The mantis needs a head with feelers and jaws that a child can nod by 6° one way and 4° the other, and that stays put while the toy runs. All sizes are from the nodding axis, which runs across the robot.

The neck is two films on the mid-plane, 0.7 mm thick together, with a 3.1 mm hole on the axis. From 6 mm behind the axis, at its height, the neck's two sides flare apart into the chest, each by 24° in plan. They also spread downward, each by 22° from the plumb line, so that 8 mm below the axis they part 1.4 mm ahead of it.

The eyes are a separate flat piece, 0.35 mm thick: two ovals on a bar 5.1 mm high, with 11 mm of free bar between them. The bar sits 21 mm ahead of the axis and 4 mm below it, leaning back by 20°, and goes in by hand without glue.

The neck's fastener clamps a stack of 1.4 mm. 50,000 heads a year.

The head weighs about half a gram and carries nothing, so it is one blank of 0.35 mm PET film, die-cut and folded.

The face is in the middle of the blank. A cheek folds back from each side of it and runs on through a temple to a tab beside the neck. The two tabs clasp the neck's two films: 4 × 0.35 = 1.4 mm, just what the fastener clamps. Its friction holds the pose. Behind each tab a lobe follows the flare of the neck.

Each feeler is part of a cheek's outline and needs no joint. It rises 25 mm above the axis. The jaws fold down from the face's lower edge.

For the eyes, both cheeks are notched right behind the face. The bar snaps in there, between the back of the face and the notch, with an eye on either side. The face is 7 to 9 mm wide, so it fits within the 11 mm of free bar.

CAD program (build123d, mm):

```python
"""Head.

The numbers are places in the robot: X to its left, Y to its tail, Z up.
The blank is then moved so that the nodding axis, at NECK, passes through the origin.
"""

import copy
from math import atan2, cos, degrees, radians, sin, tan
from build123d import *

FILM = 0.35
ROUND = 99  # as a corner radius: as large as the two edges allow
HOLE = 3.1
THROAT, THROAT_WALL = Vector(FILM / 2, -80, 77), (0.44, -0.41)
NECK = Vector(0, -87, 76)
CHEEK, CHEEK_WALL = Vector(7.3, -96.5, 80), (0.5, -0.31)
FACE, FACE_LEAN = Vector(0, -108.4, 71.7), 20
FACE_TOP, FACE_LOW, MASK_LOW, MASK_TOP = 75.5, 66, 69.5, 74.3


def wall(point, slopes):
    """The plane through a point whose X grows by these slopes with Y and with Z."""
    return Plane(point, z_dir=(1, -slopes[0], -slopes[1]))


def through(a, b, c):
    return Plane(a, z_dir=(b - a).cross(c - a))


def on(plane, u, v, view="YZ"):
    """The point of a plane that is seen at u, v from the side (YZ), from the front (XZ) or from above (XY)."""
    seen, sight = {"YZ": ((0, u, v), (1, 0, 0)), "XZ": ((u, 0, v), (0, 1, 0)), "XY": ((u, v, 0), (0, 0, 1))}[view]
    return Vector(seen) + Vector(sight) * ((plane.origin - Vector(seen)).dot(plane.z_dir) / plane.z_dir.dot(Vector(sight)))


def meet(a, b, z):
    """The point at height z of the crease between two planes."""
    along = a.z_dir.cross(Vector(0, 0, 1))
    uphill = along.cross(a.z_dir)
    start = a.origin + uphill * ((z - a.origin.Z) / uphill.Z)
    return start + along * ((b.origin - start).dot(b.z_dir) / along.dot(b.z_dir))


def flip(point):
    return Vector(-point.X, point.Y, point.Z)


def both_sides(half):
    """A whole outline from its half at +X."""
    return [*half, *(flip(c) if isinstance(c, Vector) else (-c[0], *c[1:]) for c in reversed(half))]


def ring(items):
    return list(zip(items, [*items[1:], items[0]]))


def fitted(corners):
    """Corners (point, radius) with each radius cut down to what its two edges allow, and how far its arc reaches."""
    out = []
    for k, (point, radius) in enumerate(corners):
        near = corners[k - 1], corners[(k + 1) % len(corners)]
        slope = tan(radians((near[0][0] - point).get_angle(near[1][0] - point)) / 2)
        reach = min(radius / slope, *((p - point).length * (0.49 if r else 0.9) for p, r in near))
        out.append((point, reach * slope, reach))
    return out


def contour(corners):
    """The closed wire through corners (point, radius)."""
    edges, ends = [], []
    for k, (point, radius, reach) in enumerate(fitted(corners)):
        back, forth = ((corners[j % len(corners)][0] - point).normalized() for j in (k - 1, k + 1))
        ends.append((point + back * reach, point + forth * reach))
        if radius:
            edges.append(Edge.make_tangent_arc(ends[-1][0], -back, ends[-1][1]))
    return Wire([*edges, *(Edge.make_line(a[1], b[0]) for a, b in ring(ends))])


class Panel:
    """One flat panel of a folded blank, on the sheet's middle plane.

    A corner is a point, or (u, v) or (u, v, radius) as seen in the view. Holes take rivets.
    Each flap folds off this panel along the edges that the two share.
    """

    def __init__(self, plane, corners, view="YZ", holes=(), windows=(), flaps=()):
        def laid(row):
            return [(c, 0) if isinstance(c, Vector) else (on(plane, *c[:2], view), c[2] if len(c) > 2 else 0) for c in row]

        self.corners, self.windows, self.flaps = laid(corners), [laid(w) for w in windows], list(flaps)
        self.holes = [point for point, _ in laid(holes)]

    @property
    def normal(self):
        return turning(self.corners)

    @property
    def rows(self):
        """The outline, then the windows, all with the sheet on their left."""
        return [self.corners, *(w if turning(w).dot(self.normal) < 0 else w[::-1] for w in self.windows)]

    def mapped(self, move):
        new = copy.copy(self)
        new.corners, *new.windows = ([(move(p), r) for p, r in row] for row in self.rows)
        new.holes, new.flaps = [move(p) for p in self.holes], [flap.mapped(move) for flap in self.flaps]
        return new

    def about(self, origin):
        return self.mapped(lambda point: point - Vector(origin))

    def cut_back(self, setbacks):
        """The rows, with these edges moved inward to where their folds begin."""
        normal, rows = self.normal, self.rows
        inward = {key: normal.cross(b - a).normalized() for key, (a, b) in edges_of(rows).items()}

        def moved(before, after):
            m, n, s, t = inward[before], inward[after], setbacks.get(before, 0), setbacks.get(after, 0)
            lean = m.dot(n) if s and t or s + t and m.dot(n) < 0.8 else 0  # a free edge nearly in line just follows
            return (m * (s - t * lean) + n * (t - s * lean)) / (1 - lean**2)

        return [[(p + moved((i, (k - 1) % len(row)), (i, k)), r) for k, (p, r) in enumerate(row)] for i, row in enumerate(rows)]


def turning(row):
    return sum((a.cross(b) for (a, _), (b, _) in ring(row)), Vector()).normalized()


def edges_of(rows):
    return {(i, k): (a[0], b[0]) for i, row in enumerate(rows) for k, (a, b) in enumerate(ring(row))}


def shared(first, second):
    """The stretch of the first edge that lies beside the second."""
    along = (first[1] - first[0]).normalized()
    low, high = sorted((p - first[0]).dot(along) for p in second)
    low, high = max(low, 0), min(high, (first[1] - first[0]).length)
    return [first[0] + along * low, first[0] + along * high] if high - low > 0.5 else None


def in_line(first, second):
    along = (first[1] - first[0]).normalized()
    return all((p - first[0]).cross(along).length < 1e-4 for p in second) and shared(first, second)


def creased(panel, radius, setbacks=None):
    """A panel cut back for folds of this middle radius: (panel, rows, [(creased flap, stretch, outward, angle)])."""
    setbacks, mine, folds = dict(setbacks or {}), edges_of(panel.rows), []
    for flap in panel.flaps:
        theirs = edges_of(flap.rows)
        i, j = next((i, j) for i in mine for j in theirs if in_line(mine[i], theirs[j]))
        outward = (mine[i][1] - mine[i][0]).cross(panel.normal).normalized()
        onward = flap.normal.cross(theirs[j][1] - theirs[j][0]).normalized()
        angle = atan2(onward.dot(panel.normal), onward.dot(outward))
        setbacks[i] = radius * tan(abs(angle) / 2)
        folds.append((creased(flap, radius, {j: setbacks[i]}), i, j, outward, degrees(angle)))
    rows = panel.cut_back(setbacks)
    return panel, rows, [(flap, shared(edges_of(rows)[i], edges_of(flap[1])[j]), outward, angle) for flap, i, j, outward, angle in folds]


def fold_up(blank, thickness, inside=None):
    """Builds a blank in the open part: each panel is extruded, each fold revolved. Folds have a radius of one thickness."""
    radius = (inside or thickness) + thickness / 2
    waiting, solids = [creased(blank, radius)], []
    while waiting:
        panel, rows, folds = waiting.pop(0)
        normal, half = panel.normal, panel.normal * (thickness / 2)
        holes = [Wire.make_circle(HOLE / 2, Plane(p, z_dir=normal)) for p in panel.holes]
        face = Face(contour(rows[0]), [*holes, *map(contour, rows[1:])])
        solids.append(Solid.extrude(face.translate(-half), half * 2))
        for flap, (a, b), outward, angle in folds:
            toward = normal * (1 if angle > 0 else -1)
            section = Face(Wire.make_polygon([a - half, b - half, b + half, a + half]))
            solids.append(Solid.revolve(section, abs(angle), Axis(a + toward * radius, outward.cross(toward))))
            waiting.append(flap)
    add(solids)


def side_plane(x):
    return Plane.YZ.offset(x)


THROAT_PLANE = wall(THROAT, THROAT_WALL)
FACE_PLANE = Plane(FACE, x_dir=(1, 0, 0), z_dir=(0, -cos(radians(FACE_LEAN)), sin(radians(FACE_LEAN))))


def head_blank():
    cheek, tab_plane, lobe_plane = wall(CHEEK, CHEEK_WALL), side_plane(1.5 * FILM), THROAT_PLANE.offset(2 * FILM)
    nose = [meet(FACE_PLANE, cheek, z) for z in (FACE_LOW, FACE_TOP)]
    nape = [on(tab_plane, -91.8, 80.5), on(tab_plane, -90.3, 70.5)]
    temple_plane = through(*nape, CHEEK)
    corner = [CHEEK, meet(cheek, temple_plane, 68)]
    root = [meet(lobe_plane, tab_plane, z) for z in (70, 78.8)]
    lobe = Panel(lobe_plane, [*root, (-76.3, 78.3, ROUND), (-76.8, 72, ROUND), (-81, 67.8, ROUND), (-87.5, 68, 1)])
    tab = Panel(tab_plane, [*nape, *root, (-81.5, 80.3, 3)], holes=[(NECK.Y, NECK.Z)], flaps=[lobe])
    temple = Panel(temple_plane, [*nape, corner[1], corner[0]], flaps=[tab])
    antenna = [(-105.4, 80.6, 3), (-94.8, 91.3, ROUND), (-76.8, 101, 0.3), (-76.4, 100.2, 0.3), (-93.3, 89.8, ROUND), (-102.5, 80.2, 1), (-100.2, 78.9, 1)]
    # The bar between the eyes snaps into a notch behind the face
    floor, lip = FACE_PLANE.offset(-2 * FILM), FACE_PLANE.offset(-FILM)
    notch = [meet(FACE_PLANE, cheek, MASK_LOW - 0.1), *(meet(floor, cheek, z) for z in (MASK_LOW - 0.25, MASK_TOP + 0.05)), meet(lip, cheek, MASK_TOP + 0.2), meet(lip, cheek, FACE_TOP + 0.3)]
    side = Panel(cheek, [nose[0], *notch, *antenna, *corner], flaps=[temple])
    jaw_edge = on(FACE_PLANE, nose[0].X - 1, FACE_LOW, "XZ")
    mandible = [jaw_edge, (6.9, 63, 3), (5, 59.3, 0.6), (3.8, 59.3, 0.5), (3.5, 63.8, 2)]
    jaws = Panel(through(jaw_edge, flip(jaw_edge), Vector(0, -109, 59.3)), both_sides(mandible), "XZ")
    return Panel(FACE_PLANE, both_sides(nose), "XZ", flaps=[side, side.mapped(flip), jaws]).about(NECK)


with BuildPart() as head:
    fold_up(head_blank(), FILM)

result = head.part
```
